A sprung finger holds the glass slide in the corner of a microscope's slide holder. The user opens it with one thumb.

Datum is the pivot's axis at the holder plate's top; x points to the user, y to the right.

- Pivot: 4.46 mm, with a head 4.4 mm up.
- Plate: 2 mm thick, its edge at x = 9 from y = −7 to 8; from there it slants back to (5, −13) and out to (28, 12). An arc slot, 2.3 mm wide at 9 mm radius, starts at −75° from x and allows a clockwise swing of 30°.
- Stage surface: 2.1 mm below the plate's top.
- Slide: 1 mm thick on the stage, x 28 to 54, y 9 to 85. Push its corner at (54, 9) toward (28, 85) with about 1 N.
- Spring: a coil 13.9 mm across around the pivot, its top 3.2 mm up, with a 0.9 mm wire end pointing up at (−1.2, −6.5). It closes the finger with 41 N mm, rising to 77 N mm at 30°.

Objectives swing over in focus, the lowest 0.35 mm above the slide, so height costs viewing area. Wiped with ethanol; 2,000 a year.

Low height rules this part. The arm steps down beyond the plate's edge and runs 0.2 mm above the stage. It is 2 mm thick, so it stands only 1.2 mm above the slide. An objective can still strike it near that end of the slide. Nor does the 0.2 mm hold at the tip: 0.04 mm of play in a bore 4.2 mm long lets the tip, 70 mm out, sink about 0.7 mm, so without a slide it can rest on the stage, where a sharp edge would scratch. The arm's lower edges are therefore rounded by 0.3 mm along both sides and around the tip. That leaves 0.5 mm of upright side to press on the slide.

The arm curves around the slide's free corner. With a slide in place it stands about 10° open, where the spring gives 53 N mm. At a lever of 51 mm that is 1.0 N, directed into the holder's corner.

The boss is 17.4 mm across and its top is 4.3 mm above the plate. A ring-shaped pocket under it hides the coil, and a 1.5 mm hole in its roof takes the wire end. A 2 mm stud below runs in the plate's slot and ends the swing both ways. The thumb rest reaches 21.5 mm from the pivot, so opening takes at most about 4 N.

Curved arm, step, pocket and stud come out of one zinc die-casting. Only the 4.5 mm pivot bore is reamed and the wire's hole drilled. Chrome protects the zinc from ethanol.

The model, in build123d:

```python
"""Finger."""

import math
from build123d import *

Z = Vector(0, 0, 1)
CUT = Mode.SUBTRACT


class Bore:
    def __init__(self, at, along, d, depth, tap=0, tap_depth=0, sink=0, ream=0, flat=False):
        self.at, self.along, self.d, self.depth = at, along, d, depth
        self.tap, self.tap_depth, self.sink, self.ream, self.flat = tap, tap_depth, sink, ream, flat


def tan(degrees):
    return math.tan(math.radians(degrees))


def polar(r, degrees, z=0):
    return Vector(r * math.cos(math.radians(degrees)), r * math.sin(math.radians(degrees)), z)


def at(point, z=Z, x=None):
    return Plane(origin=point, x_dir=x, z_dir=z).location


FINGER_STUD = 9
THUMB_ANGLE = -75
FINGER_BOSS = 17.4, 4.3
COIL_R = 6.5
COIL_TURNS = 2.25
HOOK_R = 1.2


def turned(z, outside, bore=(), edge=0.3):
    """A round piece from z upward. A step is (diameter, up to z), a cone (diameter, diameter, up to z). Square corners are broken."""
    def corners(steps):
        lows = [z, *(step[-1] for step in steps)]
        return [Vector(d / 2, h) for low, step in zip(lows, steps) for d, h in ((step[0], low), (step[-2], step[-1]))]

    top, inside = outside[-1][-1], corners(bore or [(0, outside[-1][-1])])
    ring = corners(outside) + inside[::-1]
    ring = [p for p, q in zip(ring, ring[1:] + ring[:1]) if p != q]
    points = []
    for before, p, after in zip(ring[-1:] + ring, ring, ring[1:] + ring[:1]):
        a, b = p - before, after - p
        square = edge and p.X and (p.Y in (z, top) or p not in inside) and a.normalized().cross(b.normalized()).Z > 0.999 and min(a.length, b.length) > 2.5 * edge
        points += [p - a.normalized() * edge, p + b.normalized() * edge] if square else [p]
    with BuildPart() as piece:
        with BuildSketch(Plane.XZ):
            Polygon(*points, align=None)
        revolve(axis=Axis.Z)
    return piece.part


def drill(holes):
    for h in holes:
        d = h.ream or h.d
        wide = h.tap or d
        steps = [(h.sink, wide, (h.sink - wide) / 2)] * bool(h.sink) + [(h.tap, h.tap_depth)] * bool(h.tap)
        add(at(h.at, h.along) * turned(-0.5, [(h.sink or wide, 0), *steps, (d, h.depth), (d, 0, h.depth + 0.3 * d * (not h.flat))], edge=0), mode=CUT)


def block(x, y, z, draft=0, r=0, tip=0):
    """A block between two x, two y and two z; it narrows by draft from the first z to the second, where tip rounds it."""
    with BuildPart() as piece:
        with BuildSketch(Plane.XY.offset(z[0])), Locations((sum(x) / 2, sum(y) / 2)):
            RectangleRounded(abs(x[1] - x[0]), abs(y[1] - y[0]), r) if r else Rectangle(abs(x[1] - x[0]), abs(y[1] - y[0]))
        extrude(amount=z[1] - z[0], taper=draft)
        if tip:
            fillet(piece.edges().group_by(Axis.Z)[-(z[1] > z[0])], tip)
    return piece.part


def post(x, y, d, tip, root, draft=1):
    """A round boss or core pin, d across at its tip."""
    wide = d + 2 * abs(root - tip) * tan(draft)
    return Pos(x, y) * (turned(tip, [(d, wide, root)], edge=0) if tip < root else turned(root, [(wide, d, tip)], edge=0))


def both(width):
    return -width / 2, width / 2


COIL_ENDS = [polar(COIL_R, a) + polar(HOOK_R, a + b) for a, b in ((0, 90), (-360 * COIL_TURNS, -90))]


def finger_outline():
    with BuildSketch() as sketch:
        with BuildLine():
            ThreePointArc((6, 3.5), (38, 9.5), (63, 31.5))
            Line((63, 31.5), (66, 29.3))
            ThreePointArc((66, 29.3), (40, 3), (6, -5))
            Line((6, -5), (6, 3.5))
        make_face()
        fillet(sketch.vertices().sort_by(Axis.X)[-2:], 1.5)  # tip
        with Locations(polar(14, THUMB_ANGLE)):
            SlotOverall(16, 5, rotation=THUMB_ANGLE)  # thumb lever
    return sketch.sketch


def finger_casting():
    d, top = FINGER_BOSS
    with BuildPart() as finger:
        add(post(0, 0, d, top, 0.1))
        fillet(finger.edges().group_by(Axis.Z)[-1], 2)
        for cut, keep, thick in ((15.5, Keep.BOTTOM, 1.5), (12, Keep.TOP, -2)):
            with BuildSketch(Plane.XY.offset(0.1)):
                add(finger_outline())
                split(bisect_by=Plane.YZ.offset(cut), keep=keep)
            extrude(amount=thick)
        fillet(finger.edges().group_by(Axis.Z)[0].sort_by(Axis.X)[1:], 0.3)  # the tip can sink onto the stage and must not scratch it
        add(Rot(0, 0, THUMB_ANGLE) * block((13, 21.5), both(3.6), (0.1, top), 2, 1.6))  # thumb rest
        add(turned(0, [(14.8, 14.5, 2.8), (14.5, 13.5, top - 0.95)], [(6.8, 7.3, top - 0.95)], edge=0), mode=CUT)  # room for the spring
        add(Pos(polar(FINGER_STUD, THUMB_ANGLE)) * post(0, 0, 2, -1.7, 0.5, 0))
    return finger.part


FINGER_HOLES = [Bore(Z * FINGER_BOSS[1], -Z, 4.3, 5.5, ream=4.5), Bore(COIL_ENDS[1] + Z * FINGER_BOSS[1], -Z, 1.5, 2)]
blank = finger_casting()
holes = FINGER_HOLES

with BuildPart() as piece:
    add(blank)
    drill(holes)

result = piece.part
```
